Hands and dropped tubes must be kept out of a 685 mm long linear axis while its slider runs underneath. The slider's two wings pass outside the guard.

Heights are from the frame's underside, widths from the middle, lengths from the motor end.

- Supports: flat tops at height 95.5, over lengths 0–14, 102–138 and 662–685. Each has two M3 threads at ±24, at lengths 8, 120 and 677.
- Slider: deck top at 78; wings' inner faces at ±71.5.
- Frame sides: tops at 70, from ±78 outward.
- Tubes: 12.5 in diameter.
- Round the whole robot stands an enclosure; its door switch stops the axes.
- The saddle over the wings starts at height 100.
- With the saddle in place, the guard must still come off.
- Someone may lean on it with 50 N.
- 300 a year.

One section serves the whole length, so the cover is extruded in 6063-T6, 2.5 thick, cut to 685 and drilled.

The middle lies flat on its supports with its top at 98, which is 2 below the height where the saddle starts. The sides slope down and end in short upright edges at ±70.5, 1 inside the wings and 1 above the slider's deck. Nothing sticks out sideways, so once an end cap and six screws are off, the cover slides out endwise beneath the saddle.

The slopes and edges also stiffen it. The longest free span is 524 mm. With a second moment of about 8,700 mm⁴, 50 N at the middle bends it 50 × 524³ / (48 × 70,000 × 8,700) = 0.25 mm, well within the 1 mm over the deck.

The place of the edges keeps dropped tubes out. At ±69 and height 80, each would leave a slit of √(9² + 10²) = 13.5 mm to the frame's side, and a tube is 12.5. So the edges stand out at ±70.5 and reach down to 79. The slit is then √(7.5² + 9²) = 11.7, or about 12 past the frame's rounded corner, with 1 left to the wings and 1 over the deck, still more than the 0.25 of bending under a load in the middle. A finger still gets into the slit, so the axis may run only with the door of the robot's enclosure shut. Leant on at one edge, the cover also twists, by up to 50 × 70² × 524 / (4 × 26,000 × 800) = 1.5 mm there, and the edge may touch the deck. That does no harm, as the door is then open and the slider stands still.

Two things are asked of the neighbours' designers. The end caps' upper sides move out from ±69.5 to ±71, or 1 of the cover's ends would stand bare beside them. The motor's lead, 9 thick, comes in through the slit near length 45, and is laid 2 lower there to clear the edge.

The M3 heads are countersunk 1.7 deep and leave 0.8 of straight hole. Fine grooves run along the top.

The model, in CadQuery:

```python
"""X cover."""

import cadquery as cq

PILOT_DEPTH = 2
LIP = 4
LOCK_NUT_L = 8
COLLAR_L = 3
BEARING_W = 9
COVER_T = 2.5
END_SCREW = 8
BUMPER_L = 22
LENGTH = 685
HOME = 225
CROWN = 98
SLIDER_L = 130
COVER_SCREW_Y = 24
SCREW, SCREW_CLEAR = 3, 3.4

BLOCK_FACE = HOME - SLIDER_L / 2 - BUMPER_L
BLOCK_L = 2 * BEARING_W + LOCK_NUT_L + 1 + COLLAR_L + PILOT_DEPTH + LIP
UNDER = CROWN - COVER_T

COVER = [(0, 98), (32, 98), (32.5, 97.3), (33, 98), (37.5, 98), (38, 97.2), (39, 97.7), (70.5, 87), (70.5, 79), (68, 79), (68, 85.2),  # the slit to the frame's side is narrower than a tube of 12.5
         (38, UNDER), (0, UNDER)]


def both_sides(half):
    """A symmetric outline from its right half, which starts and ends on the middle line."""
    return half[1:-1] + [(-y, z) for y, z in half[-2:0:-1]]


def long_edges(body, z):
    """The edges along the cover at height z."""
    return body.edges("|X").edges(cq.selectors.BoxSelector((0, -71, z - 0.1), (LENGTH, 71, z + 0.1)))


lid = cq.Workplane("YZ").polyline(both_sides(COVER)).close().extrude(LENGTH)
lid = long_edges(lid, 85.2).fillet(1)
lid = long_edges(lid, 87).fillet(3)

holes = [(x, y) for x in (END_SCREW, BLOCK_FACE - BLOCK_L / 2, LENGTH - END_SCREW) for y in (-COVER_SCREW_Y, COVER_SCREW_Y)]
lid = (
    lid.copyWorkplane(cq.Workplane("XY", origin=(0, 0, CROWN)))
    .pushPoints(holes)
    .cskHole(SCREW_CLEAR, 2.24 * SCREW, 90)  # ISO 10642
)

result = lid
```
